A small 360-degree camera of 170 g stands on a vertical M10 rod, screwed into a plug on top of a pole. Turning the rod sets the camera's heading. We need the part that then locks the rod by hand, without tools.

Heights count from the plug's top face, a flat ring 20 mm in diameter:

- Rod: M10 x 1.5, threaded from 10.5 mm below the face to 11 mm above it. The camera's base is 57 mm above.
- The heading must be adjustable by at least one full turn.
- The camera's lead, 3 mm thick, passes 24 mm from the rod's axis.
- The lock must withstand a knock that twists the camera with 0.5 N m.
- Indoor use; 50 a year.

This is a jam nut with a rim for the fingers. Tightened against the plug, it loads the rod's thread and stops it from turning.

It is 8 mm thick. Of the 11 mm of thread above the plug, 3 mm stays free: two turns at 1.5 mm pitch, so any heading can be reached. The diameter is 37 mm, which leaves 4 mm to the lead. A hand torque of 1.5 N m needs about 40 N at each side of that rim and clamps with roughly 1.5 / (0.2 x 0.01) = 750 N.

I turn it from 6061 bar, tap it, part it off and face it, then tumble it and powder-coat it with the thread plugged. Both rims have a 1 mm chamfer for the fingers. The rim is plain, without knurling.

CAD program (CadQuery, mm):

```python
"""Lock wheel. A jam nut on the rod's M10 thread."""

import cadquery as cq

LOCK_WHEEL_D = 37
LOCK_WHEEL_T = 8
ROD_D = 10

result = (
    cq.Workplane("XY")
    .circle(LOCK_WHEEL_D / 2)
    .circle(ROD_D / 2)
    .extrude(LOCK_WHEEL_T)
    .edges(cq.selectors.RadiusNthSelector(-1))
    .chamfer(1)
)
```
